Two opposed racks turn this upright shaft by 90 degrees, and it turns a valve. Heights in mm from the racks' middle.
- Racks: module 2, 20 degrees, 40 wide, pitch lines 22 from the axis; up to 5.1 kN each.
- It is fitted from below. Housing bores: 49 from -61 up to the cylinder, 22.5 from 62 to 69. A bush of 32 bore sits between 46.8 and 62.
- Air at up to 8 bar round the teeth must not escape at either end.
- Stop cam with a 32 square hole, R6 corners, from 35 to 46.5.
- Valve stem, 16.9 square, entering 15 from -61.
- Washers and a circlip for a 22 shaft hold it from above, the circlip at 71.
- An indicator cap, 16.2 across flats, snaps on above 78.5.
- Top at 89.5 with a 4 × 4 slot (VDI/VDE 3845).
- 3,000 a year.

Since it enters from below, every step must fall toward the top: 48.7 at the foot, 48 over the teeth, 38 at the neck, 31.9 in the bush, 21.9 at the spindle. That suits turning from bar, followed by hobbing and milling; the square socket is broached.

A pitch radius of 22 with module 2 gives 22 teeth. Each carries about 5,100 / (40 × 2 × 0.33) = 193 MPa in bending, well within 42CrMo4. The neck on both sides of the teeth is 38, under their 39 root, so the hob runs out freely.

Four flats, 31.94 apart on the 38 neck, drive the stop cam, which rests on the shoulder below them. Grooves at foot and top take 2.5 mm O-rings, and a third takes a guide ring that keeps the foot off the aluminium. The socket is 17 square and 17 deep, with a round hole 4 deeper behind it. The top has flats 16 apart, a snap groove for the indicator cap and the standard slot.

The part in CadQuery (millimetres):

```python
"""Pinion."""

from math import acos, cos, degrees, pi, radians, sin, tan
import cadquery as cq

RECESS_DEPTH = 3
SQUARE = 17
TOP = 69.5
BOTTOM = 64
MODULE = 2
TEETH = 22
FACE_W = 40
PITCH_R = MODULE * TEETH / 2
FOOT_BORE = 49
PINION_NECK = 38
JOURNAL_D = 32
SPINDLE_D = 22
TOP_BORE = 22.5
SOCKET_DEPTH = 17
CAM_Z = 35
CAM_T = 11.5
BUSH_TOP = 62
WASHER_Z = TOP - 0.5
FOOT_SEAL_Z, FOOT_RING_Z, TOP_SEAL_Z, CLIP_Z = -57.5, -54, 65.7, WASHER_Z + 2
PINION_TOP, DRIVE_AF, DRIVE_H, DRIVE_SLOT = TOP + 20, 16, 11, 4  # VDI/VDE 3845, shaft 20 high, slot 4 x 4
RING_T = 1.5


def polar(r, angle):
    return r * cos(radians(angle)), r * sin(radians(angle))


def turned(points):
    """A half section (r, z) revolved about z."""
    return cq.Workplane("XZ").polyline(points).close().revolve(360, (0, 0, 0), (0, 1, 0))


def groove(floor_d, z0, width):
    return turned([(floor_d / 2, z0), (floor_d / 2 + 6, z0), (floor_d / 2 + 6, z0 + width), (floor_d / 2, z0 + width)])


def tooth_gap(module, teeth, backlash, tip=1.0):
    """Outline of the gap between two involute teeth of 20 degrees, centred on +x."""
    pitch_r = module * teeth / 2
    base, root, top = pitch_r * cos(radians(20)), pitch_r - 1.25 * module, pitch_r + tip * module
    involute = lambda r: tan(acos(base / r)) - acos(base / r)
    half = lambda r: degrees((pi * module / 2 - backlash) / (2 * pitch_r) + involute(pitch_r) - involute(max(r, base)))
    start = max(base, root)
    radii = [root, *(start + (top - start) * k / 4 for k in range(5))]
    right, left = [[polar(r, side * (180 / teeth - half(r))) for r in radii] for side in (-1, 1)]
    return (
        cq.Workplane("XY", origin=(0, 0, -FACE_W / 2))
        .moveTo(*right[0])
        .lineTo(*right[1])
        .spline(right[2:], includeCurrent=True)
        .threePointArc((top, 0), left[-1])
        .spline(left[-2:0:-1], includeCurrent=True)
        .lineTo(*left[0])
        .threePointArc((root, 0), right[0])
        .close()
    )


PINION_FOOT = RECESS_DEPTH - BOTTOM
PINION_SECTION = [(0, PINION_FOOT), (FOOT_BORE / 2 - 0.65, PINION_FOOT), (FOOT_BORE / 2 - 0.15, PINION_FOOT + 0.5), (FOOT_BORE / 2 - 0.15, -47.5), (PITCH_R + MODULE, -46.5),
                  (PITCH_R + MODULE, FACE_W / 2), (PINION_NECK / 2, FACE_W / 2), (PINION_NECK / 2, CAM_Z + CAM_T - 0.5), (JOURNAL_D / 2 - 0.05, CAM_Z + CAM_T - 0.5),
                  (JOURNAL_D / 2 - 0.05, BUSH_TOP - 1), (JOURNAL_D / 2 - 0.55, BUSH_TOP - 0.5), (SPINDLE_D / 2 - 0.05, BUSH_TOP - 0.5),
                  (SPINDLE_D / 2 - 0.05, PINION_TOP - 1), (SPINDLE_D / 2 - 1.05, PINION_TOP), (0, PINION_TOP)]
PINION_GROOVES = [(PINION_NECK, -46.5, 46.5 - FACE_W / 2), (FOOT_BORE - 4.2, FOOT_SEAL_Z - 1.7, 3.4), (FOOT_BORE - 2 * RING_T, FOOT_RING_Z, 5), (TOP_BORE - 4, TOP_SEAL_Z - 1.7, 3.4), (SPINDLE_D - 1, CLIP_Z, 1.3),
                  (SPINDLE_D - 1, PINION_TOP - DRIVE_H, 1.3)]

pinion = turned(PINION_SECTION)

gap = tooth_gap(MODULE, TEETH, 0.1, tip=1.1).extrude(FACE_W).val()
gaps = cq.Workplane("XY").polarArray(0, 0, 360, TEETH).eachpoint(lambda loc: gap.moved(loc))
pinion = pinion.cut(gaps)

for g in PINION_GROOVES:
    pinion = pinion.cut(groove(*g))

cam_square = (
    cq.Workplane("XY", origin=(0, 0, CAM_Z))
    .rect(60, 60)
    .rect(JOURNAL_D - 0.06, JOURNAL_D - 0.06)
    .extrude(CAM_T)
)
drive_flats = (
    cq.Workplane("XY", origin=(0, 0, PINION_TOP - DRIVE_H))
    .pushPoints([(-DRIVE_AF / 2 - 15, 0), (DRIVE_AF / 2 + 15, 0)])
    .rect(30, 60)
    .extrude(DRIVE_H)
)
drive_slot = (
    cq.Workplane("XY", origin=(0, 0, PINION_TOP - DRIVE_SLOT))
    .rect(2 * SPINDLE_D, DRIVE_SLOT)
    .extrude(DRIVE_SLOT)
)
pinion = pinion.cut(cam_square).cut(drive_flats).cut(drive_slot)

foot = cq.Workplane("XY", origin=(0, 0, PINION_FOOT))
relief = foot.circle((SQUARE + 0.5) / 2).extrude(SOCKET_DEPTH + 4)
socket = foot.rect(SQUARE, SQUARE).extrude(SOCKET_DEPTH).edges("|Z").fillet(1)
pinion = pinion.cut(relief).cut(socket)

result = pinion
```
